Design the cushion inside the cloth-covered pad that keeps a metal harness plate off a worker's upper back. From a point on the spine the plate's two upper arms rise at 61° to the horizontal and end 71 mm out; from 12 mm higher two lower arms fall at 46° and end 60 mm out; all are 62 mm wide, and the body between them is 88 mm wide and 50 mm high, centred 21 mm above the first point. Strap slides lie over the upper arms' line from 96 to 125 mm out, separate shoulder pads take over at 119 mm, the edge is bound with tape that stands 3 mm proud, and 1,000 pads are made a year.

The pad has to cover the edges of the plate's arms, so its outline follows their X with 6 mm to spare along the sides. It is a flat sheet of 5 mm foam, cut on a steel-rule die, which is cheap enough for a thousand a year and repeats the curves.

The upper arms run on to 116 mm. With 3 mm of binding they meet the shoulder pads at 119 mm, so the slides have padding behind them all the way. The lower arms reach 74 mm, 14 mm past the metal, and cushion the straps where they leave the plate.

The outer corners have a 12 mm radius, so that the tape can be led round them without pleats. Overall the foam is about 169 mm wide and 177 mm high.

CAD program (OpenSCAD, mm):

```openscad
// Back pad core: x to the wearer's right, y up the spine, z away from the wearer.
// The upper arms begin at y = 174, and z = 0 is the outside of the cloth between foam and plate.

$fn = 96;

ARM_W = 62;
// height on the spine, heading, and how far along it the back pad ends, less its margin
SHOULDER_ARM = [174, 61, 110];
SIDE_ARM = [186, -46, 68];
// the plate's body between its arms, and the radius of its outer corners
WAIST_W = 88;
WAIST_H = 50;
WAIST_Y = 195;
ARM_ROUND = 6;
CLOTH_T = 1;
BACK_FOAM = 5;
BACK_MARGIN = 6;

module arm_pair(arm, margin) {
    for (side = [0, 1])
        mirror([side, 0])
            translate([0, arm[0]])
                rotate(arm[1])
                    translate([0, -ARM_W / 2 - margin])
                        square([arm[2] + margin, ARM_W + 2 * margin]);
}

// The outline of the pad behind the upper plate's X, with rounded outer corners and sharp inner ones.
module yoke(margin) {
    round_r = ARM_ROUND + margin;
    offset(r = round_r) offset(delta = -round_r) union() {
        translate([0, WAIST_Y])
            square([WAIST_W + 2 * margin, WAIST_H + 2 * margin - 2 * margin], center = true);
        arm_pair(SHOULDER_ARM, margin);
        arm_pair(SIDE_ARM, margin);
    }
}

translate([0, 0, -CLOTH_T - BACK_FOAM])
    linear_extrude(height = BACK_FOAM)
        yoke(BACK_MARGIN);
```
